We need the cushion for a powered seat that a weak patient sits down on and that then tilts him up to standing. It starts level and ends 60° steeper, rear edge up, so he must not slide off the front early in the lift.

The cushion is glued to a plywood board: 218 mm from front to rear, 202 mm wide at the rear and 178 mm at the front, corners 23 mm. Tee nut flanges 1.3 mm high stand on the board. A 1 mm vinyl-coated fabric is stretched over cushion and board afterwards.

Load: 900 N, seated. Every millimetre of thickness raises the sitting height, so keep it below 50 mm. 300 a year.

A flat cushion would let the patient slide as soon as the seat tips. This one is hollowed from front to rear: 28 mm thick in the middle, rising to about 38 mm near both ends. The front rise holds him back at the start of the lift, and the hollow also brings the sitting height down.

In the middle, 28 mm covers the 1.3 mm nut flanges well only if the foam is firm. Over roughly 200 × 200 mm, 900 N is 22.5 kPa. Ordinary seat foam gives 40% at about 3 to 6 kPa, so it would be squeezed nearly flat and the patient would sit on the board and the flanges. The cushion therefore needs a firm moulded foam that takes at least 25 kPa at 40% compression: evenly loaded, it then sinks by 11 mm at most in the middle, and about 17 mm stay over the board. Under the sitting bones the pressure is higher and it sinks deeper, so before the mould is ordered, a sample on its board must take 900 N through a buttock-shaped loading pad without bottoming out.

The sides follow the board's taper, so the fabric lies on one smooth flank. The upper edge is rounded to 14 mm, which spares the backs of the thighs and the vinyl. Because the top is curved in one direction and rounded at the edge, the cushion is moulded to shape and not cut from sheet. Its underside is flat for glueing.

The model, in FreeCAD:

```python
"""Lift seat foam. z = 0 is the back of its 9 mm board, so the foam starts at z = 9; the front is toward -y."""

import FreeCAD as App
import Part
from FreeCAD import Vector

PLY, VINYL = 9, 1
LIFT_SEAT_PAD = (204, 220, 24, 42, 14, 24, 14)

X = Vector(1, 0, 0)


def pad_outline(pad, inset):
    """The plan of a pad, inset from its skin; a taper narrows it toward -y."""
    width, length, _, _, _, taper, _ = pad
    wide, narrow, end = width / 2 - inset, (width - taper) / 2 - inset, length / 2 - inset
    points = [
        Vector(-narrow, -end, PLY),
        Vector(narrow, -end, PLY),
        Vector(wide, end, PLY),
        Vector(-wide, end, PLY),
    ]
    return Part.Face(Part.makePolygon(points + points[:1]))


def pad_shape(pad, inset):
    """The solid that lies inset under a pad's skin; a dish hollows it between its two ends."""
    width, length, corner, foam, edge, _, dish = pad
    top = PLY + foam + VINYL
    shape = pad_outline(pad, inset).extrude(Vector(0, 0, top - inset - PLY))
    upright = [e for e in shape.Edges if e.BoundBox.ZLength > 1]
    shape = shape.makeFillet(corner - inset, upright)

    radius = length ** 2 / 8 / dish + dish / 2
    hollow = Part.makeCylinder(radius + inset, 2 * width, Vector(-width, 0, top - dish + radius), X)
    shape = shape.cut(hollow)

    seat = max(shape.Faces, key=lambda f: f.CenterOfMass.z)
    return shape.makeFillet(edge + VINYL - inset, seat.Edges)


pad = LIFT_SEAT_PAD

result = pad_shape(pad, VINYL)
Part.show(result)
```
